A welded steel stand carries a handling robot in a press shop. This part is the sole under one corner; it spreads the load on the concrete and takes the floor anchor. Sizes run from the stand's centre, x and y along its sides.

- Anchor: M30 with a 56 mm washer, at x = y = 397 mm.
- Standing on the part, all 10 mm thick: a wall at y 330 to 340, x 205 to 406; a wall at x 390 to 400, y 205 to 330; a leg plate at y 385 to 395, x 215 to 355; and two webs between y 340 and 385, centred on x 226 and 345.
- Other corners have the same layout, turned or mirrored.
- Load: 20 kN pull at the anchor, 25 kN down.
- Nothing beyond 500 mm from the centre in x or y.
- Oil and dust on the floor.
- 600 a year.

The uprights need a flat sole from about 205 to 406 mm, and the anchor needs metal beyond 397. A 240 mm square from 200 to 440 covers both. It is symmetrical about its diagonal, so one part fits all four corners.

I cut it by laser from 20 mm S235, which welds readily to the stand. If the end of the leg plate alone held it, the anchor's 20 kN would act on a 42 mm lever. Over only 100 mm of width that is 840 N m / 6,670 mm³ = 126 MPa, against a yield of 225. On the floor, 25 kN over 240 × 240 mm is 0.43 MPa.

The 33 mm hole gives the anchor 3 mm of play and leaves 26.5 mm of steel to both outer edges. The washer clears the leg plate by 14 mm, room for the weld. Corners are rounded to 5 mm.

The model, in CadQuery:

```python
"""Foot pad."""

import cadquery as cq

FOOTPRINT, PAD_SIZE, PAD_T = 880, 240, 20
ANCHOR = 397

CENTRE = FOOTPRINT / 2 - PAD_SIZE / 2

result = (
    cq.Workplane("XY")
    .center(CENTRE, CENTRE)
    .rect(PAD_SIZE, PAD_SIZE)
    .extrude(PAD_T)
    .edges("|Z")
    .fillet(5)
    # for the site's M30 floor anchor, in the open corner
    .cut(cq.Workplane("XY").center(ANCHOR, ANCHOR).circle(33 / 2).extrude(PAD_T))
)
```
